Between the two uprights of a delivery robot goes a panel that ties them together and carries a display cabinet on its front. Take x from the middle, y forward from the uprights' middle plane and z from the floor.

- Uprights: inner faces at x ±201, 80 mm deep, tops at z 895. Spacers 1 mm thick go between.
- M5 threads in both at y ±14, z 300, 515 and 730 hold the panel. Those at y ±14, z 330, 545 and 760 belong to trays and must stay open.
- Cabinet: 360 mm wide, from z 285 up, 75 N. Its back lies at y 41 on M4 studs at x ±162, z 440, 630 and 820.
- A cable duct in front takes M4 screws at x 0, z 185 and 231.
- A dome below reaches z 171. Its cheeks, under the uprights, rise to z 174.7 from x ±199 outward.
- Light should show through beside and below the cabinet, in a regular pattern.

The screws enter from the sides and the cabinet hangs on the front, so the panel becomes a shallow pan. It is 2 mm 5052 sheet, laser cut, bent and powder coated. It is 400 mm wide, which leaves the 1 mm for a spacer on each side. The flanges reach back 79 mm and end 2 mm short of the uprights' rear faces.

Each flange has twelve 6 mm holes. Six take the pan's own screws, and six leave the tray threads open, so trays can be changed without touching the pan.

A shelf bent back at the top, 53 mm deep, stiffens the upper edge. The flanges are notched beside it, so the bends don't collide.

The light holes are 6 mm on a 23 mm grid. One column at x ±184 runs just outside the cabinet's edge, and five rows from z 185 to 277 end just below it. Two grid places carry the duct's screws. The lower edge at z 176 clears the dome by 5 mm and, under the flanges, its cheeks by 1.3 mm.

The model, in CadQuery:

```python
"""Perforated pan. Here y = 0 lies 8 mm in front of the uprights' middle plane; x and z are the brief's."""

import cadquery as cq

SIDES = (-1, 1)
CLEAR = {3: 3.4, 4: 4.5, 5: 5.5, 6: 6.6}  # clearance holes by thread
ARCH_Y, ARCH_X = -8, 221  # the uprights' middle plane, their outer faces
UPRIGHT_T = 20
INNER_X = ARCH_X - UPRIGHT_T
NECK_Z = 895  # the uprights' tops
PAN_T, PAN_R, PAN_BOTTOM, PAN_FRONT, PAN_REAR, PAN_SHELF, PAN_CORNER_Z = 2, 2, 176, 33, -46, -20, 242
PAN_CORNER_R = 30
PAN_SHIM = 1
PAN_HOLE = 6
GRID, GRID_D, GRID_COLUMNS, GRID_ROWS, FIELD_ROWS, GRID_Z = 23, 6, 17, 29, 5, 185
FIXING_LEVELS = (315, 530, 745)
FIXING_PITCH = (28, 30)
LCD_Z = 630
STUD_X = 162
STUD_PITCH = 190
DUCT_SCREWS = [(0, GRID_Z + k * GRID) for k in (0, 2)]


def about(middle, width):
    return middle - width / 2, middle + width / 2


PAN_THREADS, TRAY_THREADS = ([(y, z + k * FIXING_PITCH[1] / 2) for z in FIXING_LEVELS for y in about(0, FIXING_PITCH[0])] for k in SIDES)


def block(width, rear, front, bottom, top, edges, radius):
    """A block centred on x = 0, with some of its edges rounded."""
    return (
        cq.Workplane("XY", origin=(0, rear, bottom))
        .box(width, front - rear, top - bottom, centered=(True, False, False))
        .edges(edges)
        .fillet(radius)
    )


def grid_holes():
    """A column of holes along each edge, and a field across the bottom."""
    half = GRID_COLUMNS // 2
    return [(c * GRID, GRID_Z + r * GRID) for c in range(-half, half + 1) for r in range(GRID_ROWS) if abs(c) == half or r < FIELD_ROWS]


def front_holes(points, diameter):
    return cq.Workplane("XZ", origin=(0, PAN_FRONT, 0)).pushPoints(points).circle(diameter / 2).extrude(PAN_T)


STUDS = [(s * STUD_X, LCD_Z + k * STUD_PITCH) for s in SIDES for k in (-1, 0, 1)]

x, bend = INNER_X - PAN_SHIM, PAN_T + PAN_R
top, flat = NECK_Z - bend, x - bend

# the front and its two side flanges
pan = block(2 * x, PAN_REAR, PAN_FRONT, PAN_BOTTOM, NECK_Z, "|Z and >Y", bend).cut(
    block(2 * (x - PAN_T), PAN_REAR, PAN_FRONT - PAN_T, PAN_BOTTOM, NECK_Z, "|Z and >Y", PAN_R)
)

# the side flanges slope up at the bottom, and are relieved at the top
slope = (
    cq.Workplane("YZ")
    .polyline([(PAN_REAR, PAN_BOTTOM), (PAN_FRONT - 12, PAN_BOTTOM), (PAN_REAR, PAN_CORNER_Z)])
    .close()
    .extrude(INNER_X, both=True)
)
relief = (
    cq.Workplane("YZ")
    .center(PAN_FRONT, NECK_Z)
    .rect(2 * bend + 2, 2 * bend + 2)
    .extrude(INNER_X, both=True)
)
pan = pan.cut(slope).cut(relief)
pan = (
    pan.edges("|X")
    .edges(cq.selectors.BoxSelector((-INNER_X, PAN_REAR - 1, PAN_CORNER_Z - 1), (INNER_X, PAN_REAR + 1, PAN_CORNER_Z + 1)))
    .fillet(PAN_CORNER_R)
)

# the shelf, bent back from the top of the front
shelf = block(2 * flat - 2, PAN_SHELF, PAN_FRONT, top - 10, NECK_Z, "|X and >Y and >Z", bend).cut(
    block(2 * flat - 2, PAN_SHELF, PAN_FRONT - PAN_T, top - 10, NECK_Z - PAN_T, "|X and >Y and >Z", PAN_R)
)
pan = pan.union(shelf)

pan = (
    pan.cut(front_holes([at for at in grid_holes() if at not in DUCT_SCREWS], GRID_D))
    .cut(front_holes(DUCT_SCREWS, CLEAR[4]))
    .cut(front_holes(STUDS, 4))
)

side_holes = (
    cq.Workplane("YZ", origin=(0, ARCH_Y, 0))
    .pushPoints(PAN_THREADS + TRAY_THREADS)
    .circle(PAN_HOLE / 2)
    .extrude(ARCH_X, both=True)
)
result = pan.cut(side_holes)
```
